- Rear cover of a servo motor, over the encoder. IP67, 40 °C air, board near 110 °C.
- Datum: joint face and shaft axis.
- Housing: spigot Ø75 that enters 2.2 mm, a flat gasket, and four M4 threads on 82 mm across × 76 mm up.
- Beside the cover, on the housing's face: three M5 screw heads on R48, one straight below the axis and one on each side, 30° above level. With their Ø9 seals they reach 5.2 mm behind the joint.
- Inside: encoder board Ø57, its connector ending 31 mm behind the joint. Leads circle it out to R36.
- On top, 22 mm behind the joint: a receptacle plate 67 × 26 mm on a gasket, with M3 screws on 57 × 16 mm. Leads drop through under it.
- Room: 130 mm square, 40 mm long, and no higher than 50 mm above the axis under the plate.
- 4,000 a year.

The shape joins a round room, a flat top and four ears, which suits die casting in A380 at this volume. All of it draws along the axis, with 1° outside and 1.5° inside. Seven fins a side run the same way, so they cost no slide and help to cool the board. The board's connector is rated for only 105 °C, about 5 °C less than the board reaches, so the board's designer is asked to replace it with a plug and socket rated for 125 °C, which end no more than 31 mm behind the joint. If none is that low, the leads are to be soldered straight to the board, within the same height. The model shows only the cover.

The cover is 35 mm long with a 3 mm end wall, so the room ends at 32 mm, 1 mm past the connector. Its round wall is 3.5 mm thick and still clears the leads at the narrow end.

The pad is milled at 43.5 mm above the axis. The room rises to 41 mm in the middle, under the 30 × 18 mm window, but steps down at the sides, which leaves enough metal for blind M3 threads. No screw hole there opens into the sealed room. The ears are 9 mm thick. The joint face is machined and bored to 75.1 mm for the spigot.

The model, in build123d:

```python
"""Encoder cover."""

from math import sqrt
from build123d import *

STOCK = 0.5                                 # on cast faces that are machined
DRAFT, CORE_DRAFT = 1, 1.5                  # outside and inside of die castings
THREADS = {3: (0.5, 2.5), 4: (0.7, 3.3), 5: (0.8, 4.2), 6: (1, 5), 8: (1.25, 6.8)}      # pitch, tap drill
CLEAR = {3: 3.4, 4: 4.5, 5: 5.5, 6: 6.6, 8: 9}
FINS = 12
FIN_PITCH = 6.8
FIN_PLACES = [(k - (FINS - 1) / 2) * FIN_PITCH for k in range(FINS)]
SMALL_TAP = 6.5
CAST_FIN_T = 3.2
COVER_SPIGOT_D, COVER_SPIGOT_L = 75, 3
COVER_L, PAD_W, PAD_Y = 35, 67, 43.5
COVER_R, COVER_WALL, COVER_FIN_R = 40.7, 3.5, 46
COVER_ROOM = [(30, 0), (30, 31.5), (25.7, 34), (25.7, 41)]       # one side of the room under the pad
COVER_HOLES = (82, 76)
EAR_W = 9
EAR_T = 9
LID_L = 26
LID_HOLES = (57, 16)
LID_AT, PAD_AT = COVER_L - LID_L / 2, COVER_L - LID_L - 0.5
LID_WINDOW = (30, 18)


def corners(w, h):
    return [(-w / 2, -h / 2), (w / 2, -h / 2), (w / 2, h / 2), (-w / 2, h / 2)]


def on_top(y, z):
    """A level plane above the axis; its own y points forward."""
    return Plane((0, y, z), x_dir=(1, 0, 0), z_dir=(0, 1, 0))


COVER_SCREWS = corners(*COVER_HOLES)


def half_section(profile):
    with BuildSketch(Plane.XZ) as section:
        Polygon(*profile, align=None)
    return section.sketch


def turned(profile):
    with BuildPart() as part:
        revolve(half_section(profile), Axis.Z)
    return part.part


def drill_depth(d, depth):
    """Full-diameter depth of the tap drill under a blind thread."""
    return depth + 1.6 * THREADS[d][0]


def tapped(d, depth):
    """A blind tapped hole from z = 0 downward."""
    core, deep = THREADS[d][1], drill_depth(d, depth)
    return turned([(0, 0), (d / 2, 0), (d / 2, -depth), (core / 2, -depth), (core / 2, -deep), (0, -deep - 0.3 * core)])


def drafted(outline, z, length, angle, blend=0):
    """Extrudes an outline from the level z, up or down, leans its walls inward and rounds its far end."""
    with BuildPart() as part:
        for face in outline.faces():
            with BuildPart() as prism:
                extrude(Pos(0, 0, z) * face, amount=length, dir=(0, 0, 1))
                draft(prism.faces().sort_by(Axis.Z)[1:-1], Plane((0, 0, z), z_dir=(0, 0, length)), angle)
                if blend:
                    fillet(prism.faces().sort_by(Axis.Z)[-1 if length > 0 else 0].edges(), blend)
    return part.part


def level_fins(places, tip_r, root_r):
    """Level fins on the +x side whose round tips lie on a circle."""
    with BuildSketch() as fins:
        for y in places:
            start, end = sqrt((root_r - 4) ** 2 - y * y), sqrt((tip_r - CAST_FIN_T / 2) ** 2 - y * y)
            with Locations(((start + end) / 2, y)):
                SlotCenterToCenter(end - start, CAST_FIN_T)
    return fins.sketch


COVER_BORE = [((COVER_SPIGOT_D + 0.1) / 2 + 0.3, 0), ((COVER_SPIGOT_D + 0.1) / 2, 0.3), ((COVER_SPIGOT_D + 0.1) / 2, COVER_SPIGOT_L), (36, COVER_SPIGOT_L)]


def cover_outline(fins=False, ears=False):
    with BuildSketch() as outline:
        Circle(COVER_R)
        with Locations((0, PAD_Y + 1.1)):
            RectangleRounded(PAD_W + 1.2, PAD_Y, 1.5, align=(Align.CENTER, Align.MAX))
        if fins:
            side = level_fins(FIN_PLACES[2:-3], COVER_FIN_R, COVER_R)
            add([side, side.mirror(Plane.YZ)])
        if ears:
            for x, y in COVER_SCREWS:
                SlotCenterPoint((0.8 * x, 0.8 * y), (x, y), EAR_W)
    return outline.sketch


def cover_room(spigot_room=0):
    with BuildSketch() as room:
        Circle(COVER_R - COVER_WALL + spigot_room)
        Polygon(*COVER_ROOM, *[(-x, y) for x, y in COVER_ROOM[::-1]], align=None)
        fillet([v for v in room.vertices() if v.Y > 1], 3)
    return room.sketch


def cover_casting():
    with BuildPart() as casting:
        add(drafted(cover_outline(fins=True), -STOCK, COVER_L + STOCK, DRAFT))
        add(drafted(cover_outline(ears=True), -STOCK, EAR_T + STOCK, DRAFT))
        add(drafted(cover_room(), -STOCK, COVER_L + STOCK - 3, CORE_DRAFT, 1), mode=Mode.SUBTRACT)
    return casting.part


with BuildPart() as cover:
    add(cover_casting())
    split(bisect_by=Plane.XY, keep=Keep.TOP)
    revolve(half_section([(0, 0), *COVER_BORE, (0, COVER_SPIGOT_L)]), Axis.Z, mode=Mode.SUBTRACT)
    with Locations([(x, y, EAR_T) for x, y in COVER_SCREWS]):
        Hole(CLEAR[4] / 2, EAR_T)
    with BuildSketch(on_top(PAD_Y, PAD_AT)):
        Rectangle(PAD_W + 10, COVER_L, align=(Align.CENTER, Align.MAX))
    extrude(amount=3, mode=Mode.SUBTRACT)
    with BuildSketch(on_top(PAD_Y, LID_AT)):
        RectangleRounded(*LID_WINDOW, 3.5)
    extrude(amount=-6, mode=Mode.SUBTRACT)
    with Locations(on_top(PAD_Y, LID_AT)):
        with Locations(corners(*LID_HOLES)):
            add(tapped(3, SMALL_TAP), mode=Mode.SUBTRACT)

result = cover.part
```
